Two of these stand on the head of a small desk robot as its ears, so 800 are needed a year. Each sits in a blind mortise in the flat top of the lid, 6.2 mm across the robot, 6.4 mm fore and aft and 4 mm deep, with R1.2 corners. From the mortise's inner side it is 26.9 mm outward to the lid's edge, which the part should not pass, and there are 20 mm of height above the lid. People will lift the robot by it: allow 2.8 N at the tip, in any direction. It is used indoors and touched often.

The lifting load decides the build. I print it in PLA, solid and on its side, so that the layers run along the blade and a pull at the tip does not part them.

The blade is 2.7 × 6 mm and 22 mm long, leaning outward at 34° above level. It rises 11.8 mm. Just beyond the foot, 2.8 N on a lever of 17 mm gives 2.8 × 17 / 6.5 mm³ = 7.3 MPa, low for PLA.

The tenon is as large as the blade's foot, 5.8 × 6 mm, so there is no thin neck at the lid. It is 4 mm long, leaves 0.2 mm a side for glue and has a 0.3 mm chamfer to start it. Edges that hands touch are rounded to R1, and the tip is fully round.

The model, in build123d:

```python
"""Antenna. Its blade rises from z = 0, from x = 0 outward; the tenon below is as large as the blade's foot."""

from build123d import *

LEAD_IN = 0.3
ANTENNA_ANGLE = 34
ANTENNA_L = 22
ANTENNA_T = 2.7
ANTENNA_W = 6
ANTENNA_FOOT, ANTENNA_EDGE_R, ANTENNA_HEEL_R = 5.8, 1, 0.8
TENON_L = 4

along = Vector(1, 0).rotate(Axis.Z, ANTENNA_ANGLE)
across = along.rotate(Axis.Z, -90) * ANTENNA_T
tip = along * (ANTENNA_L - ANTENNA_T / 2)
heel = across + along * ((ANTENNA_FOOT - across.X) / along.X)
with BuildPart() as antenna:
    with BuildSketch(Plane.XZ) as outline:
        with BuildLine():
            Polyline(tip, (0, 0), (0, -TENON_L), (ANTENNA_FOOT, -TENON_L), heel, tip + across)
            TangentArc(tip, tip + across, tangent=along)
        make_face()
        fillet(outline.vertices().sort_by_distance(heel)[0], ANTENNA_HEEL_R)
    extrude(amount=ANTENNA_W / 2, both=True)
    flanks = antenna.faces().sort_by(Axis.Y)
    fillet([e for e in flanks[0].edges() + flanks[-1].edges() if e.center().Z > LEAD_IN - TENON_L], ANTENNA_EDGE_R)
    chamfer(antenna.edges().group_by(Axis.Z)[0], LEAD_IN)

result = antenna.part
```
